Lower half of a robot pet's trunk, 10,000 a year. It carries the electronics and half of the neck's bearing. Datum: x rearward along the neck's twist axis, z up, split at z = 0; positions are (x, y) in mm.
- Upper half: radius 35, rear dome centred at x = 107; 2 mm screws at (64, ±28), (107, ±28), into bosses ending at z = 7.
- Neck journal: diameter 20, between flange faces at x = 40 and 48.4. Its 4 mm lug hangs down to radius 18, x = 50.4 to 55.4, and swings ±40°; stop it 5° later.
- A fabric sleeve is tied on at radius 29, x = 48 to 56.
- Main board: z = 13, holes (84, ±21), (118, ±21).
- Port board: z = -3.2, holes (127, 20), (125.5, -21.5), (133.5, -10.5).
- Servo bridge: z = 7.1, screws (73.35, 25.3), (73.35, -14.7).
- Battery: 51.5 × 34 × 10, centred at x = 103.5, underside z = -20.5, on 1 mm tape. Its bar: z = -7.5, screws (97, ±20). The battery's rear 4.5 mm is only a protection board, 32.5 wide and 3.6 thick, at mid-height (z = -15.5).
- Rear openings: USB plug 12.35 × 6.5 on the axis; switch lever 25° toward +y, z = 0.6.
- A fall pushes the neck rearward with about 650 N.

So many supports at different heights, 10,000 times a year, call for one injection moulding. ABS with 2 mm walls is tough and cheap.

The front narrows to a half collar of 10.2 mm radius, which gives the journal 0.2 mm play. The neck's push enters at this collar, so its outside runs into the front wall with a 4 mm radius. Two ribs, braced to the side walls, meet the lug 5° past its travel.

Every support is a drafted post that rises straight from the belly. The tall ones, for main board and servo bridge, would sink if solid, so they are cored from below up to 1.2 mm under their screw holes. The battery gets a flat floor at z = -21.5 with walls round it. Three pockets from outside keep that floor 2 mm thick.

Screw heads sit in wells in the belly. A lip 0.8 mm thick and 1.5 mm high locates the upper half, and the plug and switch openings are notches in the rim, so no slide is needed.

The part in CadQuery (millimetres):

```python
"""Body shell lower."""

import math
import cadquery as cq


def sin(angle): return math.sin(math.radians(angle))


def cos(angle): return math.cos(math.radians(angle))


def tan(angle): return math.tan(math.radians(angle))


NOD_X = 22  # where the head's nod axis crosses the twist axis; the neck's own x sizes start here
TWIST = 40
OVERRUN = 5
WALL, RIB, DRAFT, SHUT_OFF = 2, 1.2, 0.6, 4  # windows lean more, where steel shuts on steel
LIP_W = 0.8
LIP_H = 1.5
PILOT_D, PILOT_DEEP, CLEAR_D, BOSS_D, WELL_D, WELL_BOSS_D = 1.6, 7.5, 2.4, 4.5, 4.4, 7
BOSS_Z, POST_D, POST_CORE_D = 7, 5.5, 3.2  # where the halves' bosses meet; tall posts are cored out from below
SEAT_R = 29
SEAT_W = 8
BEAD_H = 0.8
SERVO_L = 22.8
SERVO_W = 12.2
SERVO_NEAR = 6.1
SERVO_MID = SERVO_NEAR - SERVO_L / 2
EAR_T = 2.5
HORN_TOP = 16.6
JOURNAL_R = 10
FLANGE_T = 2
RUN_PLAY = 0.2
FLANGE_X, JOURNAL_L, HORN_X = 16, 8.4, 36
CARRIER_REAR = FLANGE_X + 2 * FLANGE_T + JOURNAL_L
LUG_R, LUG_T, LUG_L = 18, 4, 5
BODY_R, RUMP_X, WAIST_X = 35, 107, 62
COLLAR_X, COLLAR_R = NOD_X + FLANGE_X + FLANGE_T + RUN_PLAY, JOURNAL_R + RUN_PLAY + WALL
BODY_SEAT_X, COLLAR_ROOT_R = 48, 4
BODY_BEAD_X = BODY_SEAT_X + BEAD_H + 0.2
BODY_SCREWS = [(x, y) for x in (64, RUMP_X) for y in (-28, 28)]
TWIST_EARS_X = NOD_X + HORN_X + HORN_TOP
CRADLE_X, SADDLE_Z = TWIST_EARS_X - EAR_T / 2, SERVO_W / 2 + 1  # the tops of the posts that carry the twist servo's mount
CLAMP_SPAN = 40
CLAMP_SCREWS = [(CRADLE_X, -SERVO_MID + side * CLAMP_SPAN / 2) for side in (-1, 1)]
STOP_Y = LUG_R * sin(TWIST + OVERRUN) + LUG_T / 2 * cos(TWIST + OVERRUN)
CELL_L, CELL_W, CELL_T, CELL_X, CELL_Z, CELL_BOARD_L = 51.5, 34, 10, 103.5, -20.5, 4.5  # pouch cell 103450
CELL_PAD_T, PAD_T, SWELL = 1, 1.5, 1.5  # foam tape under the cell; sponge on the bar, which stands clear of it
BAY_PLAY, BAY_CLAMP_X, BAY_CLAMP_Z = 0.6, 97, CELL_Z + CELL_T + SWELL + PAD_T
BAY_FRONT, BAY_END, BAY_FLOOR = CELL_X - CELL_L / 2 - 1.5, CELL_X + CELL_L / 2 - CELL_BOARD_L + BAY_PLAY, CELL_Z - CELL_PAD_T
FLOOR_W, FLOOR_RIB, FLOOR_CORES = 31, 1.6, 3  # the bay's flat floor is cored out from the belly
BAY_SCREWS = [(BAY_CLAMP_X, side * CLAMP_SPAN / 2) for side in (-1, 1)]
BOARD_T = 1.6
MAIN_X = 96
MAIN_Z = 13
MAIN_HOLES = [(x, y) for x in (-12, 22) for y in (-21, 21)]
PORT_HOLES = [(20, 20), (18.5, -21.5), (26.5, -10.5)]
USB_W = 3.2
USB_OPENING = (13, 7.2)
PORT_Z = -BOARD_T - USB_W / 2  # the socket faces the rear, on the shells' split
SWITCH_TURN = 25
SWITCH_W = 4.4
SWITCH_OPENING = (5.5, 3)


def group(solids):
    """Several solids on one workplane, to join or cut together."""
    return cq.Workplane().newObject(solids)


def posts(spots, d, root, top):
    """Drafted posts or cores along z, d across at their top."""
    high = abs(top - root)
    return [cq.Solid.makeCone(d / 2 + high * tan(DRAFT), d / 2, high, cq.Vector(x, y, root), cq.Vector(0, 0, top - root)) for x, y in spots]


def pilots(spots, mouth, way, deep=PILOT_DEEP):
    """Cored holes for thread-forming screws, up (1) or down (-1) from their mouth."""
    return posts(spots, PILOT_D - deep * tan(DRAFT), mouth, mouth + way * deep)


def rib(x0, x1, y0, y1, root, top, lean=DRAFT):
    """A drafted rib or core along z, with these sizes at its top."""
    ends = [(root, abs(top - root) * tan(lean)), (top, 0)]
    return cq.Solid.makeLoft(
        [
            cq.Wire.makePolygon(
                [cq.Vector(x0 - g, y0 - g, z), cq.Vector(x1 + g, y0 - g, z), cq.Vector(x1 + g, y1 + g, z), cq.Vector(x0 - g, y1 + g, z)],
                close=True,
            )
            for z, g in ends
        ],
        True,
    )


def both_flanks(*solids):
    return [*solids, *(solid.mirror("XZ") for solid in solids)]


def body_outline(inset, past=0):
    """Half of the body shell's section, so far under its skin."""
    r = BODY_R - inset
    path = (
        cq.Workplane()
        .moveTo(COLLAR_X - past, 0)
        .lineTo(RUMP_X + r, 0)
        .threePointArc((RUMP_X + r * cos(45), r * sin(45)), (RUMP_X, r))
        .lineTo(WAIST_X + 0.4 * inset, r)
        .lineTo(BODY_SEAT_X + SEAT_W + 0.4 * inset, SEAT_R - inset)
    )
    if not inset:  # keeps the sleeve's tie on its seat
        path = (
            path.lineTo(BODY_BEAD_X + BEAD_H, SEAT_R)
            .threePointArc((BODY_BEAD_X, SEAT_R + BEAD_H), (BODY_BEAD_X - BEAD_H, SEAT_R))
        )
    path = (
        path.lineTo(BODY_SEAT_X + inset, SEAT_R - inset)
        .lineTo(BODY_SEAT_X - WALL + inset - 0.1, COLLAR_R - inset)
        .lineTo(COLLAR_X - past, COLLAR_R - inset)
        .close()
    )
    outline = cq.Sketch().face(path.val())
    if not inset:  # the collar's root carries the head
        root = cq.selectors.NearestToPointSelector((BODY_SEAT_X - WALL, COLLAR_R, 0))
        outline = outline.vertices(root).fillet(COLLAR_ROOT_R).reset()
    return outline


def turned(outline, side=0):
    """The outline turned about x: all round, or only above (1) or below (-1) the split."""
    return cq.Workplane().placeSketch(outline).revolve(180 if side else 360, (0, 0, 0), (side or 1, 0, 0))


def half_shell(side):
    return turned(body_outline(0).face(body_outline(WALL, 1), mode="s"), side)


def lip(x0, x1):
    """The strip along the inside of the rim, by which one half locates the other."""
    strip = body_outline(WALL - LIP_W, 1).face(body_outline(WALL, 2), mode="s")
    return (
        cq.Workplane()
        .placeSketch(strip)
        .extrude(LIP_H)
        .mirror("XZ", union=True)
        .intersect(cq.Workplane().box(x1 - x0, 100, 4 * LIP_H).translate(((x0 + x1) / 2, 0, 0)))
    )


def screw_wells(spots, deep):
    return posts(spots, WELL_D, -deep, BOSS_Z - WALL)


def post_cores():
    tops = [([(MAIN_X + x, y) for x, y in MAIN_HOLES], MAIN_Z), (CLAMP_SCREWS, SADDLE_Z)]
    return [core for spots, top in tops for core in posts(spots, POST_CORE_D, -BODY_R, top - PILOT_DEEP - RIB)]


def floor_cores():
    pitch = (FLOOR_W - FLOOR_RIB) / FLOOR_CORES
    half = (pitch - FLOOR_RIB) / 2
    return [rib(BAY_FRONT + 1, BAY_END - 1, y - half, y + half, -BODY_R - 1, BAY_FLOOR - WALL) for y in (pitch * (k - (FLOOR_CORES - 1) / 2) for k in range(FLOOR_CORES))]


def port_openings(side):
    """Notches in the rim, above (1) or below (-1) the split, for the charging plug and the switch's lever."""
    openings = [(0, 0, USB_OPENING), (SWITCH_TURN, PORT_Z + BOARD_T + SWITCH_W / 2, SWITCH_OPENING)]
    return [
        rib(BODY_R - 2 * WALL, BODY_R + 1, -wide / 2, wide / 2, -side * WALL, z + side * high / 2, SHUT_OFF)
        .moved(cq.Location(cq.Vector(RUMP_X, 0, 0), cq.Vector(0, 0, 1), turn))
        for turn, z, (wide, high) in openings
    ]


board_posts, port_posts = [(MAIN_X + x, y) for x, y in MAIN_HOLES], [(RUMP_X + x, y) for x, y in PORT_HOLES]
bay_side, lug_x = CELL_W / 2 + BAY_PLAY, NOD_X + CARRIER_REAR

shell = (
    group(posts(BODY_SCREWS, WELL_BOSS_D, -BODY_R, BOSS_Z))
    .combine()
    .union(group(posts(board_posts, POST_D, -BODY_R, MAIN_Z)))
    .union(group(posts(port_posts, BOSS_D, -BODY_R, PORT_Z)))
    .union(group(posts(CLAMP_SCREWS, POST_D, -BODY_R, SADDLE_Z)))
    .union(group(posts(BAY_SCREWS, BOSS_D, -BODY_R, BAY_CLAMP_Z)))
)

# the cell's bay: floor, ends and sides
shell = (
    shell.union(group([rib(BAY_FRONT - 0.5, BAY_END + 0.5, -FLOOR_W / 2, FLOOR_W / 2, -BODY_R, BAY_FLOOR)]))
    .union(group([
        rib(BAY_FRONT - RIB, BAY_FRONT, -BODY_R, BODY_R, -BODY_R, CELL_Z + CELL_T + SWELL),
        rib(BAY_END, BAY_END + RIB, -BODY_R, BODY_R, -BODY_R, CELL_Z + 2.6),
    ]))
    .union(group(both_flanks(rib(BAY_CLAMP_X - 8, BAY_CLAMP_X + 16, bay_side, bay_side + RIB, -BODY_R, CELL_Z + CELL_T + SWELL))))
)

# twist stop and its buttress
shell = shell.union(group(both_flanks(
    rib(BODY_SEAT_X - WALL, lug_x + LUG_L + 1, STOP_Y + 0.1, STOP_Y + 0.1 + WALL, -BODY_R, -6),
    rib(lug_x + LUG_L / 2, lug_x + LUG_L / 2 + RIB, STOP_Y + 1, BODY_R, -BODY_R, -6),
)))

shell = (
    shell.intersect(turned(body_outline(WALL / 2)))
    .union(half_shell(-1))
    .union(lip(BODY_SEAT_X + 4, RUMP_X + BODY_R))
    .cut(group(screw_wells(BODY_SCREWS, BODY_R) + post_cores() + floor_cores() + port_openings(-1)))
    .cut(group(posts(BODY_SCREWS, CLEAR_D, 0, BOSS_Z + 1)))
    .cut(group(pilots(board_posts, MAIN_Z, -1) + pilots(port_posts, PORT_Z, -1)))
    .cut(group(pilots(CLAMP_SCREWS, SADDLE_Z, -1) + pilots(BAY_SCREWS, BAY_CLAMP_Z, -1)))
)

result = shell
```
